Ten arms hold the cable trough in front of a robot track's beam; 400 are needed a year. Datum: the beam's front face, at the level of the trough's underside.

- The beam is a 300 mm square tube with 25 mm corners. Its top lies 106 mm above the datum and has two M10 threads, 40 mm behind the front face and 36 mm apart along the beam.
- The trough is 245 mm wide with 6 mm lower corners, its middle 133 mm in front of the beam. It is held by two M8 screws with nuts, in 9 mm holes 60 mm to each side of its middle.
- The robot's carriage passes 44 mm below the trough's underside. Arm, nuts and screw ends must stay above it.
- Load: trough, chain and cables, about 300 N an arm. Someone may lean on the trough's middle with 1 kN.
- Dry hall.

Little room is left under the trough, which rules out a bracket or strut from below. I hook the arm over the beam instead: a strip 70 mm wide and 8 mm thick, with two bends, lies on the beam's top, runs down its front and turns out under the trough.

The upright lies against the beam's front, so the load presses it there instead of prying at the two screws on top. With 300 N at 133 mm the strip sees 40 N m, or 53 MPa; someone leaning on it with 1 kN as well brings it to about 230 MPa, just below the yield of S235. At 6 mm that would be about 410 MPa, and the arm would stay bent.

Under the trough the strip, the M8 nut and the screw's end take about 17 of the 44 mm. The holes are 11 mm for the M10 and 9 mm for the M8 screws. With its middle at exactly 133 mm, the trough's lower corner would cut 0.3 mm into the arm's lower bend; push the trough 1 mm away from the beam, as far as the M8 screws' play allows, before the nuts are tightened, and it lies flat. Laser, press brake and black powder paint finish it.

The part in build123d (millimetres):

```python
"""Hanging trough arm. From the top of the hanging robot's beam down and under the trough. Y = 0 on the beam's front, Z = 0 under the trough."""

import math
from build123d import *

BEAM_Y = (0, -320, -555)  # here and below, one value for each of three kinds of track, the last for this arm's: beam axis from the axis of the column behind it
BEAM_Z = (2825, 2597, 2440)
BEAM = 300  # square hollow section
TROUGH_Y = (465, 0, -838)  # trough's middle from the column's axis
TROUGH_Z = (2675, 2787, 2484)  # its underside


def bend(t):
    """Inside radius of a bend."""
    return t if t < 6 else 1.25 * t


def folded(legs, turns, t):
    """The profile of a folded strip that starts at the origin along X and is t thick to its left: straight legs, and a turn of each angle (left is positive) between them."""
    r = bend(t)
    with BuildSketch() as s:
        with BuildLine():
            for side in (0, 1):
                at, way, lines = Vector(0, side * t), 0, []
                for k, leg in enumerate(legs):
                    heading = Vector(math.cos(math.radians(way)), math.sin(math.radians(way)))
                    lines.append(Line(at, at + heading * leg))
                    at = at + heading * leg
                    if k < len(turns):
                        inner = (turns[k] > 0) == (side == 1)
                        lines.append(JernArc(start=at, tangent=heading, radius=r if inner else r + t, arc_size=turns[k]))
                        at, way = lines[-1] @ 1, way + turns[k]
                ends = (lines[0] @ 0, at) if side == 0 else (*ends, lines[0] @ 0, at)
            Line(ends[0], ends[2])
            Line(ends[1], ends[3])
        make_face()
    return s.sketch


def strip(fold):
    """The profile of a folded piece from its place, legs, turns and thickness."""
    place, *sizes = fold
    return place * folded(*sizes)


ARM_Y, ARM_GAP = 110, 18
TROUGH_ROW = 60
ARM_W = 70
ARM_T = 8
HANG_TOP = BEAM_Z[2] + BEAM / 2 - TROUGH_Z[2]
HANG_ARM_FOLD = (Pos(bend(ARM_T) + 60, HANG_TOP + ARM_T) * Rot(0, 0, 180), (60, HANG_TOP - 2 * bend(ARM_T), 225), (90, -90), ARM_T)


def arm(fold, holes):
    """A folded strip, ARM_W wide about X = 0; holes: (x, y, z, way, d)."""
    with BuildPart() as p:
        with BuildSketch(Plane.YZ):
            add(strip(fold))
        extrude(amount=ARM_W / 2, both=True)
        for x, y, z, way, d in holes:
            with Locations(Plane((x, y, z), z_dir=way).location):
                Cylinder(d / 2, 4 * ARM_T, mode=Mode.SUBTRACT)
    return p.part


front = BEAM_Y[2] - BEAM / 2

result = arm(HANG_ARM_FOLD,
           [(x, BEAM / 2 - ARM_Y, HANG_TOP, (0, 0, 1), 11) for x in (-ARM_GAP, ARM_GAP)] + [(0, TROUGH_Y[2] - front + y, 0, (0, 0, 1), 9) for y in (-TROUGH_ROW, TROUGH_ROW)])
```
